- Carries the microswitch that tells a steriliser its door bolt is fully thrown, and lets the fitter set it.
- Datum, mm: x runs along the bolt's travel from its thrown tip, z up from its axis, depth back from its axis.
- Mounting face of the lock seat: 9.15 deep, from a wall at x = -2 to an edge at x = 15. It has M3 threads at x = 7.55, z = -32.8 and -24.8.
- Switch: 10.3 thick, with its plunger at half thickness, to lie on the bolt's axis. M3 screws pass through it at (3.9, -17.4) and (14.2, 4.8) and reach 3.2 beyond it.
- The bolt is 18 across, tapers to 14 at its tip, and comes through the wall at x = -2. It should press the plunger 1.7. The switch trips at 1.2 and bottoms at 2.2.
- A printer case fills the space beyond x = 17.5 below z = -29.
- Load: only the plunger's spring. 2,000 a year.

The switch works within half a millimetre either side of its ideal position, and the door's tolerances add up to more than I would trust to that. So the plate slides: two slots, 3.4 mm wide, let it move 1.5 mm each way along the bolt's travel.

Its thickness is given. From the mounting face to the switch's back is 9.15 - 10.3 / 2 = 4 mm. In steel that is also enough for M3 threads, so the switch needs no nuts behind it, where the seat leaves no room.

The edge toward the wall stays 2.65 mm away, more than the travel. The bolt's tip comes nearer, for it reaches 7 mm back from its axis and the plate begins at 5.15. It stops 0.65 mm from the edge when it presses the plunger 1.7, and 0.15 mm from it when the plunger bottoms. So the fitter must set the plate against the thrown bolt: slid fully toward the wall with the bolt drawn, it would be struck. The opposite edge slopes. At the top it must reach x = 19 to surround the switch's outer screw; carried straight down, it would run into the printer. Sloped, it passes the printer's corner with 2.5 mm to spare, again more than the travel.

I laser-cut it from S355, drill and tap the two threads, and zinc-plate it.

The part in build123d (millimetres):

```python
"""Switch plate.

Here x is the brief's z + 6.3, and y is 9.05 less the brief's x.
The switch's back lies on the face at z = 0, 5.15 deep; the plate extends from there to z = -4, on the seat.
"""

from build123d import *

SWITCH_HOLES = [(-11.1, 5.15), (11.1, -5.15)]
SWITCH_PLATE_T, SWITCH_SLOTS = 4, [(x, 1.5) for x in (-26.5, -18.5)]  # the switch is set on these
CUT = Mode.SUBTRACT


def outline(*corners):
    """A face through corners (x, y) and rounded corners (x, y, radius)."""
    with BuildSketch(mode=Mode.PRIVATE) as shape:
        with BuildLine():
            Polyline(*[c[:2] for c in corners], close=True)
        make_face()
        for x, y, radius in (c for c in corners if len(c) > 2):
            fillet(shape.vertices().sort_by_distance((x, y))[0], radius)
    return shape.sketch


with BuildPart() as plate:
    with BuildSketch():
        add(outline((-32, -5, 2), (16, -10, 2), (16, 8.4, 2), (-32, 8.4, 2)))
        with Locations(*SWITCH_HOLES):
            Circle(1.5, mode=CUT)  # M3
        with Locations(*SWITCH_SLOTS):
            SlotCenterToCenter(3, 3.4, rotation=90, mode=CUT)
    extrude(amount=-SWITCH_PLATE_T)

result = plate.part
```
